A plain Ø12 h6 hardened shaft runs through a robot's forearm. It has no steps, yet two things on it must be kept from sliding: a ball bearing 12 × 28 × 8 at one end and a spur gear with a 12 mm bore at the other. One shoulder is needed for each.

1. Each shoulder bears on the inner ring of the bearing, or on the gear's end face.
2. The one at the bearing turns inside a bore of Ø17.97, which it must not touch. It has 29 mm of length there before the next bearing.
3. A mitre gear pushes along the shaft with up to 300 N.
4. The shaft must not be weakened by a cross hole or a ring groove.
5. They are fitted once, at assembly, in grease.
6. 300 a year, two to a robot.

With no groove or cross hole allowed in the shaft, the shoulder has to hold by grip alone. A set screw would need a thicker ring than the 17.97 mm bore leaves room for.

I turn a ring from C45 bar, Ø16.4 outside and 10 long, and ream it to between 11.97 and 11.98. It is warmed and pushed on. At 0.02 tight the pressure is about 80 MPa, and 80 × 354 mm² × 0.12, counted between the chamfers, gives 3.4 kN of grip. With the shaft at the bottom of its tolerance and the bore at 11.98 nearly half of that is left, still five times the 300 N. A bore 0.009 larger would leave none on that shaft, so every ring is checked with a plug gauge. At 0.03 tight the ring yields a little at its bore, but grips no less.

The outside clears the bore by 0.8 mm all round and gives a face 2.2 mm wide for the inner ring to rest on. Small chamfers of 0.3 at all four edges keep that face nearly whole. The same ring serves at both ends.

The model, in build123d:

```python
"""Shaft collar."""

import math
from build123d import *

GEAR_PRESS = 0.02
J6_SHAFT_D = 12


def broken(points):
    """A closed outline with its chamfers worked in: a third number above zero is the chamfer at that corner."""
    out = []
    for before, point, after in zip([points[-1], *points], points, [*points[1:], points[0]]):
        size = point[2] if len(point) > 2 else 0
        for other in (before, after) if size > 0 else (point,):
            share = size / math.dist(point[:2], other[:2]) if size > 0 else 0
            out.append((point[0] + (other[0] - point[0]) * share, point[1] + (other[1] - point[1]) * share))
    return out


def outline(points, plane):
    """A sketch through corners (u, v); a third number is a chamfer, or a radius if it is below zero."""
    with BuildSketch(plane) as sketch:
        Polygon(*broken(points), align=None)
        for point in points:
            if len(point) > 2 and point[2] < 0:
                fillet(sketch.vertices().sort_by_distance((*point[:2], 0))[0], -point[2])
    return sketch.sketch


def turned(profile, plane=Plane.XY, mode=Mode.ADD):
    """Revolves a profile of (radius, height) about the plane's normal."""
    return revolve(outline(profile, Plane(plane.origin, plane.x_dir, -plane.y_dir)), Axis(plane.origin, plane.z_dir), mode=mode)


SHAFT_COLLAR = (J6_SHAFT_D - GEAR_PRESS, 16.4, 10)
SHAFT_COLLAR_PROFILE = [(SHAFT_COLLAR[0] / 2, 0, 0.3), (SHAFT_COLLAR[1] / 2, 0, 0.3), (SHAFT_COLLAR[1] / 2, SHAFT_COLLAR[2], 0.3), (SHAFT_COLLAR[0] / 2, SHAFT_COLLAR[2], 0.3)]

with BuildPart() as part:
    turned(SHAFT_COLLAR_PROFILE)

result = part.part
```
